A belt guide made of channel, 39.5 mm wide, swings on a 20 mm cross rod through 16 degrees. This piece joins the two. The channel's walls are 2.5 mm thick and its middle lies 263.5 mm from the machine's centre plane; both have 32.2 mm holes for it.

The rod ends at 286.25 mm and turns with the guide in a sliding block, whose face is at 216.4 mm. The piece must also keep the rod from drifting endways. Up to 2 kN comes through it, square to the rod, in a damp and gritty place. Yearly need is 300, two per machine.

Since the rod turns with the guide, nothing has to slide inside this hub, and a plain steel sleeve is enough. It is turned from S235, which welds readily to the channel, with an outside of 32 mm for the given holes and a 20 mm bore. The weld draws the bore in, so it is reamed to 20.05 mm afterwards. Then hub and channel are zinc-plated together against the damp. The zinc takes about 0.02 mm from the bore, which leaves 0.03 mm for the rod to slip through.

At 69.45 mm long, it ends flush with the rod on the outside and stops 0.4 mm short of the sliding block, so it also locates the guide sideways. Over that length, 2 kN presses on the rod with a mean of only 1.4 MPa. The channel's middle lies 12 mm outside the hub's, so the pressure rises to about 2.9 MPa at the outer end, which is still little.

A single M6 thread, 13 mm from the inner end, takes a set screw that locks the rod. There it lies 11 mm clear of the channel's wall, where a key can reach it.

The part in build123d (millimetres):

```python
"""Front link hub. z runs outward along the rod from the hub's inner end, which lies 216.8 from the machine's centre plane."""

import math
from build123d import *

REARWARD = (1, 0, 0)
TRACK_Y = 263.5
PLATE_Y = 209
PLATE_T = 4
PLATE_OUT = PLATE_Y + PLATE_T
END_PLAY = 0.4
ROD_BLOCK_T = 3
KNEE_ROD_D = 20
FRONT_LINK_W = 39.5
FRONT_HUB_D = 32


def rounded(points, radii, closed=False):
    """Lines through the points, with an arc of its radius at each corner."""
    points, stops = [Vector(p) for p in points], []
    for k, (corner, radius) in enumerate(zip(points, radii)):
        if not radius or not closed and k in (0, len(points) - 1):
            stops.append((corner, None, corner))
            continue
        back, on = (points[k - 1] - corner).normalized(), (points[(k + 1) % len(points)] - corner).normalized()
        half = math.radians(back.get_angle(on)) / 2
        lead = radius / math.tan(half)
        stops.append((corner + back * lead, corner + (back + on).normalized() * (radius / math.sin(half) - radius), corner + on * lead))
    edges = []
    for k, (start, middle, end) in enumerate(stops):
        if middle is not None:
            edges.append(Edge.make_three_point_arc(start, middle, end))
        following = stops[(k + 1) % len(stops)][0]
        if (closed or k < len(stops) - 1) and (following - end).length > 1e-4:
            edges.append(Edge.make_line(end, following))
    return Wire(edges)


def outline(points):
    """A face from corners (x, y) or (x, y, radius)."""
    if sum(a[0] * b[1] - b[0] * a[1] for a, b in zip(points, [*points[1:], points[0]])) < 0:
        points = points[::-1]
    return Face(rounded([p[:2] for p in points], [p[2] if len(p) > 2 else 0 for p in points], closed=True))


def turned(profile):
    """A solid from corners (radius, z)."""
    with BuildPart() as blank:
        revolve(Plane.XZ * outline(profile), Axis.Z)
    return blank.part


def sleeve_profile(outside, bore, length, edge=0.5):
    r, b = outside / 2, bore / 2
    return [(b + edge, 0), (r - edge, 0), (r, edge), (r, length - edge), (r - edge, length), (b + edge, length), (b, length - edge), (b, edge)]


def aim(point, way):
    """A place whose z points along way."""
    way = Vector(way).normalized()
    return Plane(point, x_dir=(0, 1, 0) if abs(way.X) > 0.9 else Vector(1, 0, 0) - way * way.X, z_dir=way).location


FRONT_HUB_Y = (PLATE_OUT + END_PLAY + ROD_BLOCK_T + END_PLAY, TRACK_Y + FRONT_LINK_W / 2 + 3)
FRONT_HUB = sleeve_profile(FRONT_HUB_D, KNEE_ROD_D, FRONT_HUB_Y[1] - FRONT_HUB_Y[0])

with BuildPart() as hub:
    add(turned(FRONT_HUB))
    with Locations(aim((FRONT_HUB_D / 2, 0, 13), REARWARD)):
        Hole(6 / 2, FRONT_HUB_D / 2)

result = hub.part
```
